- Job: hang two floor sensors under a robot that follows a magnetic strip.
- Datum: the robot's middle on the floor; x left, y back.
- Base plate above: underside at z 102, M4 threads at (±60, −138) and (±60, −92), driven from below.
- Strip sensor: 150 × 22 mm, top at z 43, middle at y −160, M4 threads at x ±32. Its lead leaves upward at (0, −158).
- Card reader: 84 × 60 mm, top at z 43, middle at y −112, M4 threads at x ±32. Its lead leaves upward from the middle.
- Each lead's plug needs a 14 mm hole.
- Castor wheels sweep everything beyond x ±80.
- The sensors weigh 220 g together. The strip's field must not be disturbed.
- Dry floors; 150 a year.

Steel this close to the strip would draw its field aside, so the bracket is aluminium. The load is only 220 g, and 2 mm sheet is ample.

The sensors hang 59 mm below the base plate. A hat section bridges that with four bends: a floor 100 mm wide, two upright sides, and flanges that turn outward under the plate. Overall it is 136 mm wide and stays 12 mm inside the castors' sweep on either side. Turned outward, the flanges leave their screws open to a driver from below.

Along the robot it is 96 mm long, enough to back both sensor cases, which stretch from y −171 to −82. The floor has 4.5 mm holes for the sensors' screws and two of 14 mm for the plugs.

It is laser-cut, then bent flanges first, and tumbled. It needs no coating indoors.

CAD program (CadQuery, mm):

```python
"""Sensor bracket. Aluminium, so that it leaves the strip's field alone.
Its origin is the middle of its underside, which lies at (0, -124, 43) from the robot's middle on the floor."""

import cadquery as cq

THIN = 2
BASE_Z = 102
SENSOR_BRACKET = (100, 96, 18)  # width, length, flange
SENSOR_Y, SENSOR_Z = -124, 43  # middle and underside of that bracket
SENSOR_BOLTS = [(x, y) for x in (-60, 60) for y in (-14, 32)]
STRIP_Y, READER_Y = -160, -112
STRIP_LEAD_Y = STRIP_Y + 2
SENSOR_SCREW_X = 32
SENSOR_LEAD_HOLE = 14  # passes the lead's plug
SIDES = (1, -1)

SENSOR_TOP = BASE_Z - SENSOR_Z - THIN / 2  # middle of the flanges' thickness
SENSOR_SCREWS = [(s * SENSOR_SCREW_X, y) for y in (STRIP_Y, READER_Y) for s in SIDES]

width, length, flange = SENSOR_BRACKET
outside = width / 2
inside = outside - THIN
end = outside + flange
low, high = SENSOR_TOP - THIN / 2, SENSOR_TOP + THIN / 2

# A U with flanges, with square bends of one thickness' inside radius
strip = (
    cq.Workplane("XZ")
    .polyline([
        (-end, low), (-outside, low), (-outside, 0), (outside, 0), (outside, low), (end, low),
        (end, high), (inside, high), (inside, THIN), (-inside, THIN), (-inside, high), (-end, high),
    ])
    .close()
    .extrude(length / 2, both=True)
)
strip = (
    strip.edges("|Y")
    .filter(lambda e: abs(e.Center().x) < outside + THIN and THIN / 2 < e.Center().z < SENSOR_TOP)
    .fillet(THIN)
)
strip = (
    strip.edges("|Y")
    .edges("<Z or >Z")
    .filter(lambda e: abs(e.Center().x) < outside + THIN)
    .fillet(2 * THIN)
)

# Upright holes
result = (
    strip.copyWorkplane(cq.Workplane("XY", origin=(0, 0, high)))
    .pushPoints(SENSOR_BOLTS)
    .hole(5)
    .pushPoints([(x, y - SENSOR_Y) for x, y in SENSOR_SCREWS])
    .hole(4.5)
    .pushPoints([(0, y - SENSOR_Y) for y in (STRIP_LEAD_Y, READER_Y)])
    .hole(SENSOR_LEAD_HOLE)
)
```
